A centrifuge's lid needs a structural panel over its 226 mm wide chamber. It ties two side rails together, takes the lift of the lid springs and stops rotor fragments that glance upward. Positions are from the rotor's axis, heights from the hinge line, which lies 142 mm behind that axis.

- The rails' upright inner faces are 238 mm apart.
- A plastic liner bears from below at -14 mm. Its 3.2 mm pegs stand 95 mm to each side at 135 mm forward, and 55 mm to each side at 112 mm back. They move radially as it shrinks.
- A 29.7 mm sight-glass collar passes through on the axis.
- A 10 mm magnet sits 60 mm left, 151 mm forward.
- Two spring legs of 3 mm wire arrive 32.7 mm to each side, 121.25 mm back, at +0.9 mm, sloping 15 degrees. Each lifts with about 80 N.
- The lid's cover leaves 9 mm above the hinge line.
- Quantity: 4,000 a year.

One sheet with one bend does all three jobs. It is 1.5 mm stainless 304, laser cut, which welds to the rails and needs no coating in a damp lid. I estimate that it absorbs about 400 J from a fragment, still to be tested.

The flat part is 238 mm wide to meet both rails, and overlaps the chamber by 6 mm at each side. It runs 142 mm forward, past the front pegs but 4 mm short of the magnet.

The rear edge turns up into a 21 mm flange, which the spring legs pass through. They push upward, in the plane of the flange, where the sheet is stiff. Bearing pressure is 80 / (3 x 1.5) = 18 MPa. A 3 mm wire at 15 degrees needs 3.5 mm in this sheet, so the holes are 3.8 mm.

The four peg slots are 3.6 mm wide but 5.5 mm long, and point at the axis. The liner can shrink and still stay centred. A 31 mm hole clears the sight-glass collar.

The part in FreeCAD (millimetres):

```python
"""Lid plate, as it lies with the lid shut. The origin is on the rotor's axis at the plate's underside, 14 mm below the hinge line; -Y is forward.
HINGE and LID_PLATE_Z give heights above the bench."""

import FreeCAD as App
import Part
from FreeCAD import Vector
from math import atan2, cos, degrees, radians, sin

HINGE = Vector(0, 142, 240)
RAIL_X = 119
RAIL_T = 1.5
LID_PLATE_L, LID_PLATE_Z = 264, 226
FLANGE_Y, FLANGE_H = 122, 21  # the lid plate's upturned rear edge, which the springs lift
LINER_PEGS, PEG_SLOT = [(-95, -135), (95, -135), (-55, 112), (55, 112)], (5.5, 3.6)
EAR_X = 118.5
WIRE, COIL_R, COIL_PITCH, COILS, SPRING_LEGS = 3, 6.25, 3.05, 25, (16, 30)  # close-wound
COIL_IN = -45
COIL_OUT = 15
COIL_START, COIL_TURNS = 6, COILS + (COIL_OUT - COIL_IN) / 360  # from the ear inward
PLATE = 3
X = Vector(1, 0, 0)
Y = Vector(0, 1, 0)
Z = Vector(0, 0, 1)


def angle_section(x, u, v, leg_u, leg_v, t):
    """A bent angle with its outer corner at (u, v), signed legs and an inside radius of t."""
    su, sv = leg_u / abs(leg_u), leg_v / abs(leg_v)
    a, b = u + t * su, v + t * sv
    cu, cv = u + 2 * t * su, v + 2 * t * sv  # centre of the bend

    def point(y, z):
        return Vector(x, y, z)

    def bend(radius):
        return point(cu - su * radius * cos(radians(45)), cv - sv * radius * sin(radians(45)))

    return Part.Face(Part.Wire([
        Part.makeLine(point(u + leg_u, v), point(cu, v)),
        Part.Arc(point(cu, v), bend(2 * t), point(u, cv)).toShape(),
        Part.makeLine(point(u, cv), point(u, v + leg_v)),
        Part.makeLine(point(u, v + leg_v), point(a, v + leg_v)),
        Part.makeLine(point(a, v + leg_v), point(a, cv)),
        Part.Arc(point(a, cv), bend(t), point(cu, b)).toShape(),
        Part.makeLine(point(cu, b), point(u + leg_u, b)),
        Part.makeLine(point(u + leg_u, b), point(u + leg_u, v)),
    ]))


def slot(length, width, height):
    """An upright slot along x, centred on the origin, with its overall length."""
    r = width / 2
    c = length / 2 - r
    wire = Part.Wire([
        Part.makeLine(Vector(-c, -r, 0), Vector(c, -r, 0)),
        Part.Arc(Vector(c, -r, 0), Vector(c + r, 0, 0), Vector(c, r, 0)).toShape(),
        Part.makeLine(Vector(c, r, 0), Vector(-c, r, 0)),
        Part.Arc(Vector(-c, r, 0), Vector(-c - r, 0, 0), Vector(-c, -r, 0)).toShape(),
    ])
    return Part.Face(wire).extrude(Z * height)


def spring_seats(side):
    """Where a spring's two ends cross the ear and the lid plate's flange, with the lid open."""
    leg = (HINGE.y - FLANGE_Y + RAIL_T / 2 - COIL_R * sin(radians(COIL_OUT))) / cos(radians(COIL_OUT))
    ends = (EAR_X - 1, -SPRING_LEGS[0], COIL_IN), (EAR_X - PLATE - COIL_START - COIL_PITCH * COIL_TURNS, leg, COIL_OUT)
    return [HINGE + App.Rotation(X, angle).multVec(Vector(side * x, COIL_R, length)) for x, length, angle in ends]


OPEN = App.Placement(Vector(0, 0, 0), App.Rotation(X, -90), HINGE)

plate = angle_section(-RAIL_X, FLANGE_Y, 0, -LID_PLATE_L, FLANGE_H, RAIL_T).extrude(X * (2 * RAIL_X))

eye = OPEN.inverse().multVec(spring_seats(1)[1])
cuts = [Part.makeCylinder((WIRE + 0.8) / 2, RAIL_T, Vector(x, FLANGE_Y, eye.z - LID_PLATE_Z), -Y) for x in (-eye.x, eye.x)]
cuts.append(Part.makeCylinder(31 / 2, RAIL_T))
for x, y in LINER_PEGS:  # radial slots keep the liner centred, however it shrinks
    place = App.Placement(Vector(x, y, 0), App.Rotation(Z, degrees(atan2(y, x))))
    cuts.append(slot(*PEG_SLOT, RAIL_T).transformed(place.toMatrix()))

result = plate.cut(cuts)
Part.show(result)
```
